A safety scanner on each side of a driverless truck looks out through a 42 mm high gap between the top of its housing and a steel hood, and the hood's front edge, 68 ahead of the scanner's axis, needs a support against knocks from pallets and feet. The truck's side wall is 42 inward of that axis; the scanner must see forward along the truck, but beams that turn in toward the wall by more than 10 degrees strike the truck anyway, so the support may hide those. Two trucks' worth is four pieces, and the year's need is 600.

The support has to be strong and still stay out of the scanner's useful view. A line turned in by 10 degrees from the scanner passes about 30 mm from the wall at the hood's front edge. A flat strip 28 wide, set against the wall, stays behind that line.

Its height is the gap, 42 mm. I laser-cut it from 4 mm S235 and weld it to the housing's top and to the hood, with its face flush with the hood's front edge. Standing across the truck, it is stiffest against a sideways knock, which is where pallets and feet come from. It needs no holes or bends, and the same piece serves both sides.

The model, in build123d:

```python
"""Pod post: the strip between the scanner's housing (the pod) and its hood.

Drawn lying flat: x runs across the truck from the strip's middle, y is the height above the floor, and z runs forward from the rear face.
"""

from build123d import *

POD_T = 4
POD_Z = (44, 112)
POD_HOOD = (441, -203, 158)
POD_POST_W = 28


def outline(points, plane=Plane.XY):
    """A polygon; a third number rounds that corner."""
    with BuildSketch() as shape:
        with BuildLine():
            Polyline(*[p[:2] for p in points], close=True)
        make_face()
        for x, y, radius in (p for p in points if len(p) == 3 and p[2]):
            fillet(shape.vertices().sort_by_distance((x, y, 0))[0], radius)
    face = shape.face()
    return plane * (face if face.normal_at().Z > 0 else -face)


def pierce(diameter, points):
    """Round holes in the open sketch."""
    with Locations(*points):
        Circle(diameter / 2, mode=Mode.SUBTRACT)


def slab(shape, thickness, *drilled):
    """A flat piece from its outline and (diameter, points) for each size of hole."""
    with BuildPart() as piece:
        with BuildSketch():
            add(shape)
            for diameter, points in drilled:
                pierce(diameter, points)
        extrude(amount=thickness)
    return piece.part


def rectangle(x0, x1, y0, y1, radius=0):
    return outline([(x0, y0, radius), (x1, y0, radius), (x1, y1, radius), (x0, y1, radius)])


result = slab(rectangle(-POD_POST_W / 2, POD_POST_W / 2, POD_Z[1] + POD_T, POD_HOOD[2]), POD_T)
```
